- Two of these lie across the bench under a linear axis. Each carries the axis's rail and, beside it, a cable tray. Positions are x across and y along, from under the rail's middle.
- Rail: 45 mm wide, flat underneath, with M5 slot nuts in grooves at x ±12.
- Feet on both flanks of the rail reach out to x ±40.5. The user's four M5 bench bolts pass through them on 63 x 53 mm.
- Tray: 53 mm wide, centred at x 91.5, with M3 screws from above on 24 x 44 mm.
- Elsewhere under the tray, nuts and screw ends hang 5.2 mm below its floor and must clear the bench.
- The underside must lie flat on the bench.
- 600 a year.

A flat plate does the whole job, so it is laser-cut from 6061-T6, then drilled and tapped in a jig.

The thickness comes from the tray: what hangs 5.2 mm below its floor clears the bench by 0.8 mm on a 6 mm plate. The plate runs from the outer edge of one foot, at x = -40.5, to x = 110, past the tray's outer screws at 103.5. It is 66 mm wide, which leaves 6.5 mm from the bench bolts' centres to the edge.

Two countersunk M5 screws from below hold the rail, one in each groove, at opposite corners (-12, -20) and (12, 20), so that the plate can't turn under it. Their heads lie flush with the underside. The bench bolts clamp feet and support together through 5.5 mm holes. The tray's M3 threads go right through.

The part in build123d (millimetres):

```python
"""Tray support."""

from build123d import *

PITCH = {2.5: 0.45, 3: 0.5, 4: 0.7, 5: 0.8}
CLEAR = {2.5: 2.9, 3: 3.4, 4: 4.5, 5: 5.5}
CSINK = {d: 2.24 * d for d in PITCH}
WIDTH = 45
BASE_SLOT_X = 12
FOOT_W = 18
FOOT_L = 66
FOOT_R = 3
FOOT_HOLE_X = 9
FOOT_HOLE_Y = 26.5
SUPPORT_T, SUPPORT_X = 6, (-WIDTH / 2 - FOOT_W, 110)
SUPPORT_SCREWS = ((-BASE_SLOT_X, -20), (BASE_SLOT_X, 20))
TRAY_X = 91.5
TRAY_SCREWS = (24, 44)


def corners(w, h, x=0, y=0):
    """The four points of a w x h pattern."""
    return [(x + i * w / 2, y + j * h / 2) for i, j in ((-1, -1), (1, -1), (1, 1), (-1, 1))]


BENCH_HOLES = corners(WIDTH + 2 * FOOT_HOLE_X, 2 * FOOT_HOLE_Y)

with BuildPart() as support:
    with BuildSketch(), Locations((sum(SUPPORT_X) / 2, 0)):
        RectangleRounded(SUPPORT_X[1] - SUPPORT_X[0], FOOT_L, FOOT_R)
    extrude(amount=SUPPORT_T)
    with Locations(*BENCH_HOLES):
        Hole(CLEAR[5] / 2)
    with Locations(*SUPPORT_SCREWS), Locations(Rot(180, 0, 0)):
        CounterSinkHole(CLEAR[5] / 2, CSINK[5] / 2, counter_sink_angle=90)
    with Locations(*corners(*TRAY_SCREWS, TRAY_X)):
        Hole(3 / 2)

result = support.part
```
